Under a laboratory cabinet, a shelf at the back of the stand holds a waste bottle or similar, while the user's knees stay free in front.

Datum: the stand's middle, the front face of its back panel, and the top of its side rails.

1. Two side rails, 40 mm wide, run front to back with centres at 664 mm either side. Each has a pilot hole for a 4.8 mm tapping screw, 231 mm in front of the panel.
2. The back panel has two 6.6 mm holes, 628 mm either side and 17 mm above the rails' top.
3. Load: 100 N anywhere, including the middle of the front edge.
4. Nothing may reach more than 290 mm in front of the panel.
5. It is wiped with disinfectant.
6. 400 are needed a year.

The hard case is 100 N at the middle of the front edge, over 1,328 mm between screws: 100 x 1.328 / 4 = 33.2 N·m. A flat 1.2 mm sheet would sag, so the front edge is bent down 38 mm. That flange alone has a section modulus of 1.2 x 38² / 6 = 289 mm³, which gives 115 MPa. Turned down, it also leaves the front open for sliding a bottle in.

The rear edge is bent up 30 mm. It lies flat on the back panel and takes the two M6 bolts.

Both flanges stop 2 mm short of the rails, so that the sheet itself, 1,360 mm long, rests on them. The shelf reaches 251 mm forward, inside the 290 allowed.

DC01 sheet, laser cut, bent and powder coated, needs no special tool.

CAD program (OpenSCAD, mm):

```openscad
// Stand shelf. Its front points to -y. The origin is on the floor, 408 below the rails' top,
// and 48.7 behind the front face of the back panel.

$fn = 96;

POST = 45;
POST_X = 664;
REAR_POST_Y = -25;
RAIL = 40;
RAIL_TOP = 408;
PANEL_HALF = 680;
PANEL_Y = REAR_POST_Y - POST / 2;
SHELF_FRONT = -300;
SKIN = 1.2;  // 18 gauge coated steel; bends have one thickness of radius

SIDES = [-1, 1];
eps = 0.01;

rear = PANEL_Y - 3 * SKIN;
edge = SHELF_FRONT + 2 * SKIN;
half = POST_X - RAIL / 2 - 2;


// Points of an arc, from one angle to another.
function arc(centre, r, from, to, steps = $fn / 4) =
    [for (i = [0 : steps]) let (a = from + (to - from) * i / steps)
        centre + r * [cos(a), sin(a)]];


// The section of a sheet that runs along +x and bends up to the given height.
module band(height, t) {
    centre = [0, 2 * t];
    polygon(concat(
        [[-1, 0]],
        arc(centre, 2 * t, -90, 0),
        [[2 * t, height], [t, height]],
        arc(centre, t, 0, -90),
        [[-1, t]]
    ));
}


// A flange along x, bent up from the +y edge of a sheet's underside.
module flange(length, height, t = SKIN) {
    rotate([90, 0, 90])
        linear_extrude(height = length, center = true)
            band(height, t);
}


module shelf_screws(d, depth = 5) {
    for (side = SIDES)
        translate([side * POST_X, SHELF_FRONT + 20, RAIL_TOP + SKIN + eps - depth])
            cylinder(d = d, h = depth);
}


module apron_bolts(d, depth = 5) {
    for (side = SIDES)
        translate([side * 628, PANEL_Y - 2 * SKIN - eps, RAIL_TOP + 17])
            rotate([-90, 0, 0])
                cylinder(d = d, h = depth);
}


module shelf() {
    difference() {
        union() {
            translate([-PANEL_HALF, edge, RAIL_TOP])
                cube([2 * PANEL_HALF, rear - edge, SKIN]);
            translate([0, rear, RAIL_TOP])
                flange(2 * half, 30);
            translate([0, edge, RAIL_TOP + SKIN])
                rotate([180, 0, 0])
                    flange(2 * half, 38);
        }
        shelf_screws(5.3);
        apron_bolts(6.6);
    }
}


shelf();
```
